In the middle of a flying wing's fuselage, the flight controller and the radio receiver need a floor to sit on. Coordinates: x from the centre line, y aft from the nose, z up from the tops of the two floor rails, in mm.

The rails run fore and aft at x = ±22 and are 1.4 wide. Each has a tab 1.1 high, from y = 232 to 239. The compartment runs from y = 170 to 258.

The flight controller is a board 37 square and 1.6 thick, centred at y = 197, with 3.2 mm holes on a 30.5 square. Three motor wires, each 2 mm thick, must pass under it with air round them, and the plugs on top need the height above. The receiver, 11 x 19, goes behind it on tape, at x = -13.5, y = 236, beside the motor's plug.

Loads are the boards' own 8 g in a hard landing. The controller must be replaceable; the floor needn't come out. Keep the mass down. 150 a year.

This is mostly a spacer, so I keep it thin and open. It is a PETG plate, 48 x 70 x 1.2 mm, printed flat and glued across both rails. Notches in its edges fit round the rails' tabs with 0.1 mm to spare and set its place fore and aft.

Four posts, 6 mm across, hold the flight controller 12 mm above the rails. That leaves 10.8 mm between plate and board, so the three 2 mm wires pass underneath without being pinched.

The posts have 2.5 mm holes, 9 mm deep, for 2.9 x 9.5 mm tapping screws. Through the 1.6 mm board, 7.9 mm of thread goes into the post and the point doesn't reach the bottom. The controller can therefore be unscrewed while the tray stays glued in.

Large windows are cut under and just behind the controller, where nothing bears on the plate. The rear 21.5 mm has no window, for the receiver's tape and the motor's plug.

The model, in build123d:

```python
"""Board tray."""

from build123d import *

GLUE = 0.1                  # a side, in glued sockets
RAIL_X = 22
RAIL_TOP = -12.5
RAIL_THICK = 1.4
BOARD_TAB_Y = 232
TAB_LONG = 7
TRAY_WIDE, TRAY_THICK = 48, 1.2
BOARD_TRAY_Y = (177, 247)
FC_Y = 197
FC_Z = -0.5
FC_HOLES = 30.5
HANGING = (Align.CENTER, Align.CENTER, Align.MAX)


def tab_notches(y):
    """Where the tabs of the two rails stand in a tray's edges."""
    with Locations((0, y + TAB_LONG / 2)), GridLocations(2 * (RAIL_X - RAIL_THICK / 2 - GLUE) + 4, 0, 2, 1):
        Rectangle(4, TAB_LONG + 2 * GLUE, mode=Mode.SUBTRACT)


y0, y1 = BOARD_TRAY_Y
with BuildPart() as part:
    with BuildSketch():
        with Locations((0, (y0 + y1) / 2)):
            RectangleRounded(TRAY_WIDE, y1 - y0, 3)
        for y, wide, long in ((FC_Y + 5, 22, 42), (FC_Y, 40, 22), (FC_Y + 24, 40, 9)):       # lightening windows
            with Locations((0, y)):
                RectangleRounded(wide, long, 3, mode=Mode.SUBTRACT)
        tab_notches(BOARD_TAB_Y)
    extrude(amount=TRAY_THICK)
    with Locations((0, FC_Y, FC_Z - RAIL_TOP)), GridLocations(FC_HOLES, FC_HOLES, 2, 2):
        Cylinder(3, FC_Z - RAIL_TOP, align=HANGING)
        Hole(1.25, 9)

result = part.part
```
